A balancing cylinder on a robot arm pulls its rod in by oil pressure. This part closes the oil space at the rod's inner end. Distances count from the rod's shoulder toward the cylinder's closed end.

- Cylinder: honed steel bore, 70 mm. At the inner end of the stroke the honed length stops 25 mm behind the shoulder, and the cylinder's floor is 45 mm behind it.
- Rod: 36 mm, with a shoulder and an M24 × 2 thread 30 mm long. The thread's first 4 mm are a relief, 21 mm across.
- Seal: a bought ring for a 70 mm bore, 60 mm groove floor and 8 mm groove width.
- Oil at up to 140 bar on the rod's side, air on the other. No oil may creep along the thread.
- Speed up to 0.42 m/s.
- It is tightened with 400 N m, and only its back can be reached.
- 1,000 a year.

Oil presses on the ring between bore and rod, 2,831 mm² × 14 MPa = 40 kN, and tries to pull the piston off its thread. I make it 30 mm long, so 26 mm of M24 × 2 carry that, and its back stays clear of the floor.

Ductile iron slides well on a steel bore, so no separate guide ring is needed. The outside is 69.9 mm, which leaves the seal a gap of only 0.05 mm a side to bridge at 140 bar. The groove lies from 11 to 19 mm behind the shoulder, 6 mm inside the honed length at the end of the stroke, with a 9 mm land on each side to guide the piston.

The rod's relief offers a place for an O-ring. I open the piston's mouth to 25.8 mm over 4 mm, and the ring closes the way along the thread. Two holes in the back, 10 mm across and 8 mm deep, take a pin spanner. At 400 N m each pin carries 8.7 kN on their 46 mm circle, which bends it at 354 MPa and presses the iron with 109 MPa. Holes of 6 mm, 6 mm deep, are too small: there the pins bend at about 1,230 MPa, more than even 12.9 steel bears, and press the iron with 242 MPa, about its yield. Outside, groove, mouth and thread are turned in one chucking, so they run true.

CAD program (FreeCAD, mm):

```python
"""Piston. z = 0 lies on the rod's shoulder, and +z points along the rod, so what lies toward the cylinder's closed end has negative z."""

import math
import FreeCAD as App
import Part
from FreeCAD import Vector

SQUEEZED = 2.4
Z = Vector(0, 0, 1)
BORE = 70
PISTON = 30
ROD_LENGTH = 384
ROD_THREAD = 24


def polar(radius, angle):
    return radius * math.cos(math.radians(angle)), radius * math.sin(math.radians(angle))


def circle(count, diameter, start=0.5):
    return [polar(diameter / 2, 360 * (k + start) / count) for k in range(count)]


def spin(profile):
    """Revolves a closed profile (radius, z) about z."""
    points = [Vector(r, 0, z) for r, z in profile]
    return Part.Face(Part.makePolygon(points + points[:1])).revolve(Vector(0, 0, 0), Z, 360)


def ring(inside, outside, z0, z1):
    return spin([(inside / 2, z0), (outside / 2, z0), (outside / 2, z1), (inside / 2, z1)])


POINT = math.tan(math.radians(20))  # of a 140 degree drill


def drill(spots, d, depth, z):
    """Tools for a pattern of like holes that go up from z."""
    r = d / 2
    tool = spin([(0, z), (r, z), (r, z + depth), (0, z + depth + POINT * r)])
    return [tool.translated(Vector(x, y, 0)) for x, y in spots]


PISTON_GROOVE = (-19, 8, BORE - 10)


def groove(sizes, beyond):
    start, width, floor = sizes
    return ring(*sorted((floor, beyond)), start, start + width)


PISTON_OUTSIDE = [(BORE / 2 - 1, -PISTON), (BORE / 2 - 0.05, 2 - PISTON), (BORE / 2 - 0.05, -2), (BORE / 2 - 1, 0)]
ROD_RELIEFS = [(-4, 4, ROD_THREAD - 3), (ROD_LENGTH, 4, ROD_THREAD - 3)]
PISTON_MOUTH = [(ROD_RELIEFS[0][2] / 2 + SQUEEZED + more, z) for more, z in ((0.4, 0), (0, -0.8), (0, ROD_RELIEFS[0][0]))]
PISTON_HOLES = drill(circle(2, 46, 0), 10, 8, -PISTON)  # Pin spanner, for 400 N m

piston = spin([*PISTON_OUTSIDE, *PISTON_MOUTH, (ROD_THREAD / 2, PISTON_MOUTH[-1][1]), (ROD_THREAD / 2, -PISTON)])
piston = piston.cut(groove(PISTON_GROOVE, BORE))
piston = piston.cut(PISTON_HOLES)

result = piston
Part.show(result)
```
